Driven by a servo's motor pinion, this wheel makes the first 5 to 1 reduction and passes 35 mN m at stall, and up to 3,800 rpm, to a smaller pinion fixed in its centre. The motor pinion has 10 teeth of module 0.3, 20 degrees and profile shift +0.4, at 9 mm centres; the centre pinion has 11 teeth of module 0.3, also shifted +0.4, cropped to 3.5 mm over its lowest 1 mm. From the lower end of that centre pinion, a fixed plate lies 0.2 mm below and the next wheel passes 1.4 mm above; another 50 to 1 follows before the output, the gears run in grease, and 20,000 are needed yearly.

Five times 10 teeth makes 50, shifted in by 0.4 module to balance the pinion and keep 9 mm centres. The tip circle comes to 15.36 mm.

At 35 / 7.5 = 4.7 N the teeth are lightly loaded. On 1 mm of face that is about 65 MPa in bending, with a form factor of only 0.24, since the inward shift and the backlash thin the teeth to 0.49 mm at the root. Brass will still do. The wheel is turned and hobbed. Its 1 mm thickness leaves 0.4 mm to the wheel passing above.

The centre hole is broached to the form of the pinion's cropped teeth. These carry the torque, and a press of 0.01 mm on their tips only centres the wheel, so the thin pinion is hardly squeezed.

I take 0.08 mm of backlash off these teeth. That is 0.6 degrees here, but the 50 to 1 that follows shrinks it to about 0.01 degrees at the output, while the fastest mesh stays free to run.

The model, in CadQuery:

```python
"""First wheel."""

import math
import cadquery as cq

MOTOR_MESH = (0.3, 10, 50, 0.08)
FIRST_MESH = (0.3, 11, 49, 0.04)
SHIFT = 0.4
PRESSURE_ANGLE = 20
FIRST_WHEEL_T = 1
FIRST_STUB = (3.5, 2.9)
STUB_PRESS = 0.01  # it only centres the wheel; the cropped teeth carry the torque


def polar(radius, angle):
    return radius * math.cos(angle), radius * math.sin(angle)


def tip_diameter(module, teeth, shift):
    return module * (teeth + 2 + 2 * shift)


def root_diameter(module, teeth, shift):
    return module * (teeth - 2.5 + 2 * shift)


def toothed(module, teeth, shift, tip_d=None, root_d=None, backlash=0, pressure_angle=PRESSURE_ANGLE):
    """The section of an involute gear, with a tooth on +X."""
    alpha = math.radians(pressure_angle)
    base = module * teeth / 2 * math.cos(alpha)
    tip, root = (tip_d or tip_diameter(module, teeth, shift)) / 2, (root_d or root_diameter(module, teeth, shift)) / 2
    thickness = module * (math.pi / 2 + 2 * shift * math.tan(alpha)) - backlash

    def half_tooth(radius):
        roll = math.acos(min(base / radius, 1))
        return thickness / (module * teeth) + math.tan(alpha) - alpha - math.tan(roll) + roll

    foot = root if root_d else root + 0.25 * module  # a hobbed root is rounded
    radii, pitch = (foot, (max(foot, base) + tip) / 2, tip), 2 * math.pi / teeth
    section = cq.Workplane("XY").moveTo(*polar(foot, -half_tooth(foot)))
    for k in range(teeth):
        rising = [polar(r, k * pitch - half_tooth(r)) for r in radii]
        falling = [polar(r, k * pitch + half_tooth(r)) for r in reversed(radii)]
        section = (
            section.threePointArc(*rising[1:])
            .threePointArc(polar(tip, k * pitch), falling[0])
            .threePointArc(*falling[1:])
            .threePointArc(polar(root, (k + 0.5) * pitch), polar(foot, (k + 1) * pitch - half_tooth(foot)))
        )
    return section.close()


def wheel_section(mesh):
    module, _, teeth, backlash = mesh
    return toothed(module, teeth, -SHIFT, backlash=backlash)


def stub_hole(mesh, stub):
    """The broached hole in a wheel that takes the cropped teeth of its pinion."""
    return toothed(*mesh[:2], SHIFT, tip_d=stub[0] - STUB_PRESS, root_d=stub[1])


wheel = (
    wheel_section(MOTOR_MESH)
    .extrude(FIRST_WHEEL_T)
    .cut(stub_hole(FIRST_MESH, FIRST_STUB).extrude(FIRST_WHEEL_T))
)

result = wheel
```
